Needed: a cap that holds a crossed roller bearing's outer ring in its housing, on the head of a small rotary axis. The chuck's hub turns through the middle of it.

Heights are from the ring's front face.

- Ring: 60 mm outside; it may be touched only outside 52 mm diameter, as the seal lies within.
- Housing: a recess 65.4 mm square with 4.7 mm corners, its floor 0.1 mm below the ring's face and its rim 2.5 mm above. M3 threads on a 56 mm square, 8 mm deep.
- Hub: 51 mm across, turning. Dust should find only a narrow way past it.
- A turning disc, 80 mm across, starts at 12.5 mm; screw heads take 2.4 mm of that room.
- Load: 30 N m tilting the ring in its seat.
- Indoors, with marking dust and fume. 2,000 a year.

Because the ring stands 0.1 mm proud of the floor, a flat plate is enough to clamp it; no step has to be machined. That makes the cap a laser-cut blank of 304 sheet, tumbled to take off the burr. Stainless needs no coating against the fume.

The outline is 65 mm square with 4.5 mm corners, 0.2 mm clear of the recess all round. The hole is 52 mm: it covers the ring's whole permitted face and leaves 0.5 mm round the turning hub as a dust gap. Four plain 3.4 mm holes take M3 screws.

The sheet is 4 mm thick. With 2.4 mm heads on top, 6.1 mm stays free below the turning disc. If 30 N m heels the ring over its far edge, the two near screws act 58 mm away and pull about 30 / (2 × 0.058) = 260 N each, or 52 MPa in an M3.

CAD program (FreeCAD, mm):

```python
"""Bearing cap."""

import FreeCAD as App
import Part
from FreeCAD import Vector

CLEAR = {3: 3.4, 6: 6.6, 8: 8.4}
CAP_W = 65
CAP_R = 4.5
CAP_PITCH = 56
CAP_T = 4
OUTER_LAND = 52
SIDES = -1, 1


def grid(x, y=None):
    """The four corners of a centred rectangle."""
    return [(i * x / 2, j * (y or x) / 2) for i in SIDES for j in SIDES]


cap = Part.makeBox(CAP_W, CAP_W, CAP_T, Vector(-CAP_W / 2, -CAP_W / 2, 0))
corners = [e for e in cap.Edges if e.BoundBox.ZLength > CAP_T / 2]
cap = cap.makeFillet(CAP_R, corners)

holes = [Part.makeCylinder(OUTER_LAND / 2, CAP_T)]
for x, y in grid(CAP_PITCH):
    holes.append(Part.makeCylinder(CLEAR[3] / 2, CAP_T, Vector(x, y, 0)))

result = cap.cut(holes)
Part.show(result)
```
